A shaft carries a valve's rotation, 135° to and fro, up through a sealed switch box to a beacon. Heights count in mm from the box's underside.

- Pinion below: top at −12, with a slot 4 wide and 4 deep that runs front to back at home.
- Bridge under the box: 2 thick, with a Ø22 hole.
- Box: bore Ø12.1 from 0 to 18.5, with a Ø12 bush in its top 8. The shaft goes in from below and must then stay, with 0.1 to 0.2 of end float.
- Lid, lowered over the shaft: Ø12 bush from 36 to 44, bore Ø12.1 up to 48.5.
- O-rings 9 × 1.8 seal both bores, at 5 and 46.2.
- Two switch cams, bore Ø12, clamp between 21 and 35; levers press them with 1.4 N.
- Beacon: rests at 49; bore Ø9.2, at least 12 deep, one flat 2.6 from the axis, facing the rear at home.
- Damp air; 500 a year.

The levers load it with only 1.4 N each, so fits decide the sizes, not strength. I turn it from 303, which cuts freely and stands damp air.

One diameter, 11.94, runs through both bushes, so cams and lid slide on from above. The lower end has a tang 3.9 thick for the 4 slot. It stops 0.3 above the slot's floor, so the pinion can't push the shaft up.

A Ø16 collar just under the box fits inside the bridge's hole and within its 2 of thickness. With a clip in the groove at 18.5 it holds the shaft in the box, with 0.15 of float. Two grooves of Ø9.22 take the O-rings and squeeze them by 20% in the Ø12.1 bores.

Above the shoulder at 49 the tip is Ø9 and 12 long. Its single flat, 2.5 from the axis, lets the beacon on one way only.

The part in build123d (millimetres):

```python
"""Switch shaft."""

from build123d import *

PILOT_PLAY = 0.1
LEAD_IN = 1
EDGE_BREAK = 0.5
SHAFT_PROUD = 30
SLOT = 4
SHEET = 2
BRIDGE_H = 42
BOX_SEAM = 31.5
BOSS_TOP = 18.5
LID_H = 17
BEACON_LIFT = 0.5
SHAFT_D, SHAFT_BORE, SHAFT_COLLAR_D, SHAFT_TIP_D, SHAFT_FLAT, SHAFT_TIP_L, CLIP_D = 12, 12.1, 16, 9, 2.5, 12, 9
SHAFT_RINGS, SHAFT_PLAY, END_FLOAT, CLIP_W = (5, BOX_SEAM + LID_H - 2.3), 0.06, 0.1, 1.15
SHAFT_END, TANG_L, SHAFT_SHOULDER = SHAFT_PROUD - BRIDGE_H - SLOT + 0.3, 4.7, BOX_SEAM + LID_H + BEACON_LIFT
SHAFT_RING = (9, 1.8)
SQUEEZED = 0.8
GROOVE_WIDE = 1.25
UP = (Align.CENTER, Align.CENTER, Align.MIN)
CUT = Mode.SUBTRACT


def disc(d, z0, z1, mode=Mode.ADD):
    """A round boss, or with CUT a hole, between two heights."""
    with Locations((0, 0, min(z0, z1))):
        Cylinder(d / 2, abs(z1 - z0), align=UP, mode=mode)


def slab(length, width, z0, z1, mode=Mode.ADD):
    with Locations((0, 0, min(z0, z1))):
        Box(length, width, abs(z1 - z0), align=UP, mode=mode)


def flats(across, d, z0, z1):
    """Mills two flats, parallel to x, on a round of diameter d."""
    with GridLocations(1, across + d, 1, 2):
        slab(2 * d, d, z0, z1, CUT)


def turned(*corners):
    """Half the section of a round piece, from its corners as (diameter, height)."""
    with BuildSketch(Plane.XZ) as section:
        Polygon(*[(d / 2, z) for d, z in corners], align=None)
    return section.sketch


def hoop(inner, outer, z0, z1):
    return turned((inner, z0), (outer, z0), (outer, z1), (inner, z1))


def groove_sizes(bore, ring, z, depth=SQUEEZED):
    """Root diameter and flanks of the groove for an O-ring that seals outward against a bore."""
    return bore - 2 * depth * ring[1], z - GROOVE_WIDE * ring[1] / 2, z + GROOVE_WIDE * ring[1] / 2


def ring_groove(bore, ring, z, depth=SQUEEZED):
    root, z0, z1 = groove_sizes(bore, ring, z, depth)
    return hoop(root, bore + 2, z0, z1)


def level(builder, z):
    """The edges that lie at one height."""
    return builder.edges().filter_by(lambda e: all(abs((e @ t).Z - z) < 0.01 for t in (0, 0.5, 1)))


tip = SHAFT_SHOULDER + SHAFT_TIP_L
with BuildPart() as shaft:
    disc(SHAFT_D - SHAFT_PLAY, SHAFT_END, SHAFT_SHOULDER)
    chamfer(shaft.edges().filter_by(GeomType.CIRCLE), EDGE_BREAK)
    disc(SHAFT_COLLAR_D, -SHEET, -END_FLOAT)
    disc(SHAFT_TIP_D, SHAFT_SHOULDER, tip)
    chamfer(level(shaft, tip), LEAD_IN)
    with Locations((0, SHAFT_FLAT + SHAFT_TIP_D / 2)):
        slab(SHAFT_D, SHAFT_TIP_D, SHAFT_SHOULDER, tip, CUT)
    with Locations(Rot(0, 0, 90)):
        flats(SLOT - PILOT_PLAY, SHAFT_D, SHAFT_END, SHAFT_END + TANG_L)  # VDI/VDE 3845
    for z in SHAFT_RINGS:
        revolve(ring_groove(SHAFT_BORE, SHAFT_RING, z), Axis.Z, mode=CUT)
    revolve(hoop(CLIP_D, SHAFT_D, BOSS_TOP, BOSS_TOP + CLIP_W), Axis.Z, mode=CUT)  # DIN 6799

result = shaft.part
```
